- Limits how far a vehicle's swinging front axle beam can tilt: 6° each way.
- Datum: the beam's pivot. The beam is a 32 mm square steel tube with a 2 mm wall, and its top face is 16 mm above the pivot.
- A flat steel face on the chassis lies 50.5 mm above the pivot and reaches 85 mm to each side. Frame tubes back it up at 70 mm from the pivot.
- One piece stands on the beam on each side and is welded to it.
- Load at the stop: 610 N on one wheel, 232 mm from the pivot.
- Gravel and wet ground, coated together with the beam.
- 20 a year.

The peg should strike where the frame tubes back the face, so it stands 70 mm from the pivot. A piece of 14 mm round S235 bar is enough, sawn to length and welded upright.

Its outer top edge touches first, 77 mm out. At 6° that edge has risen 77 × sin 6° = 8.0 mm. So (50.5 − 8.0) / cos 6° − 16 gives a length of 26.7 mm.

With the beam at 6°, the touching edge is 77 × cos 6° − 42.7 × sin 6° = 72.1 mm out from the pivot. The wheel's 610 N becomes 610 × 232 / 72.1 = 1.96 kN at the peg. On 154 mm² that is 13 MPa. The push lands on the edge, 7 mm off the peg's axis, so bending adds 1960 × 7 / 269 = 51 MPa. The sum of 64 MPa is still far below the 235 MPa at which the bar yields. The weak place is the beam's 2 mm wall under it, where the 14 mm diameter spreads the push. I would look there for a dent after the first rough drive.

The part in FreeCAD (millimetres):

```python
"""Stop peg. z = 0 is its welded foot on the beam's top face, 16 mm above the pivot; its axis stands 70 mm out from the pivot."""

import math
import FreeCAD as App
import Part
from FreeCAD import Vector

FRAME_Z = 238
NOSE_D = 25
NOSE_Y = 70
BEAM, BEAM_Z, BEAM_SWING = 32, 172, 6
CHANNEL_T = 3
CHANNEL_TOP = FRAME_Z - NOSE_D / 2
PEG_D, PEG_Y = 14, NOSE_Y  # they strike under the nose tubes
PEG_LENGTH = round((CHANNEL_TOP - CHANNEL_T - BEAM_Z - (PEG_Y + PEG_D / 2) * math.sin(math.radians(BEAM_SWING))) / math.cos(math.radians(BEAM_SWING)) - BEAM / 2, 1)

result = Part.makeCylinder(PEG_D / 2, PEG_LENGTH)
Part.show(result)
```
